A clear PVC door pane, 590.1 x 297.6 x 6 mm, would bow off its gasket if left alone. This part backs it from outside, keeps the view open and carries the hardware.

Measure x from the hinge axis, heights from mid-door, depths from the cabinet's front face.

- Pane: x = 7.9 to 598, outer face 12.5 mm ahead.
- Hinge leaves, on the outside: M4 screws at x = 21.5, heights ±90.5 and ±115.5.
- Latch, on the outside: M3 screws at x = 554.2 and 563.2, heights ±11.9.
- Clear the hinge lip, which stands 4 mm ahead at x = 4.7 to 16.7, the catch lip from x = 602.7, and the knuckles, 4.6 mm in radius.

The gasket line is 567 x 283 mm, squeezed 2.5 mm. Chamber pressure reaches 0.3 kPa in a purge. Wiped with diluted isopropanol; 400 a year.

Stiffness along the long edges decides this part. It is a shallow tray of 1.5 mm stainless 304, 596.5 x 304 mm, laser-cut and folded, with 12.5 mm flanges round the pane. The upper edge then has 193 GPa x 670 mm⁴, 16 times half the pane's 3 GPa x 2,700 mm⁴. Without the flange it would have about 10 mm⁴ and add little.

A purge pushes with 0.0003 x 567 x 283 = 48 N. Half of it bows a long edge, pane included, by 5 x 24 x 567³ / (384 x 137,000,000) = 0.4 mm, which the 2.5 mm squeeze can follow.

The flange at the hinges is only 9 mm high and clears the lip by 1 mm; at 12.5 mm it would strike it. The upper and lower flanges drop to 9 mm for their first 14 mm for the same reason.

The 486.5 x 230 mm window leaves 47 mm of sheet for the hinges and 63 mm for the latch.

The part in CadQuery (millimetres):

```python
"""Door frame, face down.

x = 0 is the cabinet's middle, with the hinge axis at x = HINGE_X = -309.74; y = 0 is mid-door.
z = 0 is the frame's outer face, and z runs toward the cabinet, whose front face is at z = 14.
"""

import math

import cadquery as cq

M3_CLEAR = 3.4
M4_CLEAR = 4.5
WIDTH = 586
OUT_X = WIDTH / 2
LIP_T = 12
DOOR_X = (-305, 291.5)
DOOR_Z = 155
DOOR_H = 304
DOOR_W, DOOR_MID = DOOR_X[1] - DOOR_X[0], sum(DOOR_X) / 2
FRAME_T, FRAME_DEPTH, CORNER_GAP = 1.5, 12.5, 0.2
LOW_FLANGE, LOW_FLANGE_L = 9, 14  # where the frame laps the hinge lip
FRAME_FLANGES = [FRAME_DEPTH, LOW_FLANGE, FRAME_DEPTH, FRAME_DEPTH]
WINDOW_X, WINDOW_H, WINDOW_R = (-258, 228.5), 230, 1
LEAF_T = 2
TIGHT_EYE = 2.44
HINGE_ZS, HINGE_PITCH = (DOOR_Z - 103, DOOR_Z + 103), 25
DOOR_LEAF_HOLE = 21.5
TAPE_T = 0.3  # foil
HINGE_X = -(OUT_X + LIP_T + TAPE_T + LEAF_T + TIGHT_EYE)
HINGE_SCREW_ZS = [z + s * HINGE_PITCH / 2 for z in HINGE_ZS for s in (-1, 1)]
LATCH_X = 240
BASE_W = 31
CHANNEL_W = 16.6
LATCH_SCREWS = [(x, s * (BASE_W + CHANNEL_W) / 4) for x in (4.5, 13.5) for s in (-1, 1)]
UP = (True, True, False)
DOOR_BOLTS = [(HINGE_X + DOOR_LEAF_HOLE, z - DOOR_Z) for z in HINGE_SCREW_ZS]
LATCH_BOLTS = [(LATCH_X + x, z) for x, z in LATCH_SCREWS]


def outline(xs, ys, radius):
    """A rectangle between two x and two y, with rounded corners."""
    return (
        cq.Sketch()
        .push([(sum(xs) / 2, sum(ys) / 2)])
        .rect(xs[1] - xs[0], ys[1] - ys[0])
        .reset()
        .vertices()
        .fillet(radius)
    )


def about(size, middle=0):
    return middle - size / 2, middle + size / 2


def make_fold(length, height, t, ear=0):
    """A bend of inside radius t along x, and the flange that rises from it, longer by an ear at each end."""
    c = math.sqrt(0.5)
    bend = (
        cq.Workplane("YZ")
        .moveTo(0, 0)
        .threePointArc((2 * t * c, 2 * t * (1 - c)), (2 * t, 2 * t))
        .lineTo(t, 2 * t)
        .threePointArc((t * c, t * (2 - c)), (0, t))
        .close()
        .extrude(length / 2, both=True)
    )
    flange = cq.Workplane("XY", origin=(0, 1.5 * t, 2 * t)).box(
        length + 2 * ear, t, height - 2 * t, centered=UP
    )
    return bend.union(flange)


def make_pan(width, length, t, heights):
    """A tray with closed corners; heights of its flanges at +y, -x, -y and +x."""
    pan = cq.Workplane("XY").box(width - 4 * t, length - 4 * t, t, centered=UP)
    for k, height in enumerate(heights):
        along, across = (length, width) if k % 2 else (width, length)
        fold = make_fold(along - 4 * t, height, t, t - CORNER_GAP)
        pan = pan.union(
            fold.translate((0, across / 2 - 2 * t, 0)).rotate((0, 0, 0), (0, 0, 1), 90 * k)
        )
    return pan


window = (
    cq.Workplane("XY")
    .placeSketch(outline(WINDOW_X, about(WINDOW_H), WINDOW_R))
    .extrude(FRAME_T)
)
door_holes = cq.Workplane("XY").pushPoints(DOOR_BOLTS).circle(M4_CLEAR / 2).extrude(FRAME_T)
latch_holes = cq.Workplane("XY").pushPoints(LATCH_BOLTS).circle(M3_CLEAR / 2).extrude(FRAME_T)
flange_notch = (
    cq.Workplane("XZ")
    .placeSketch(outline(about(2 * LOW_FLANGE_L, DOOR_X[0]), (LOW_FLANGE, 2 * FRAME_DEPTH), 1))
    .extrude(DOOR_H, both=True)
)

result = (
    make_pan(DOOR_W, DOOR_H, FRAME_T, FRAME_FLANGES)
    .translate((DOOR_MID, 0, 0))
    .cut(window)
    .cut(door_holes)
    .cut(latch_holes)
    .cut(flange_notch)
)
```
